- Joins the two plates of a swinging roller arm in a pallet fork, on the arm's pivot line.
- The plates are 10 mm thick, with inner faces 93 mm apart. They are welded to this piece.
- A 20 mm pin runs through. Its bushes sit outside the hub, in 23 mm seats that must be reamed in line through the whole welded arm.
- The push bar drives both plates equally, 27.5 kN in all, so this piece only keeps them parallel and takes what is uneven.
- As the arm swings, the bar's 92 mm wide head passes 17 mm from the pivot axis.
- The axis is 31 mm above the floor with the forks lowered; nothing here may hang below 15 mm.
- 600 a year.

No torque has to pass from plate to plate, so a short tube is enough: S355, 30 mm outside and 93 mm long. It clears the bar's head by about 2 mm and lies 16 mm above the floor.

That 2 mm leaves no room for a raised fillet weld. Both ends are therefore turned with a 2.5 mm bevel, and the weld fills it flush all round. Facing them in the lathe also sets the plates parallel.

The bore is finished at 23 mm, the same as the bush seats. One reamer can then run through the whole arm after welding and put both seats on one line. This leaves a 3.5 mm wall, and 1.5 mm of air round the pin.

The part in OpenSCAD (millimetres):

```openscad
// Arm hub. Stands between the arm plates. It is welded flush, all round, in its bevels, since the bar's head passes close.

$fn = 96;

BIG_BUSH = 23;
ARM_HUB_D = 30;
LEVER_T = 10;
ROLLER_W = 70;
SHIM = 1;
TANDEM_T = 10;
TANDEM_Y = ROLLER_W / 2 + SHIM + TANDEM_T / 2;
ARM_Y = TANDEM_Y + TANDEM_T / 2 + 0.5 + LEVER_T / 2;
ARM_HUB_L = 2 * ARM_Y - LEVER_T;
ARM_BEVEL = 2.5;

module tube() {
    rotate_extrude()
        polygon([
            [BIG_BUSH / 2, 0],
            [ARM_HUB_D / 2 - ARM_BEVEL, 0],
            [ARM_HUB_D / 2, ARM_BEVEL],
            [ARM_HUB_D / 2, ARM_HUB_L - ARM_BEVEL],
            [ARM_HUB_D / 2 - ARM_BEVEL, ARM_HUB_L],
            [BIG_BUSH / 2, ARM_HUB_L]
        ]);
}

tube();
```
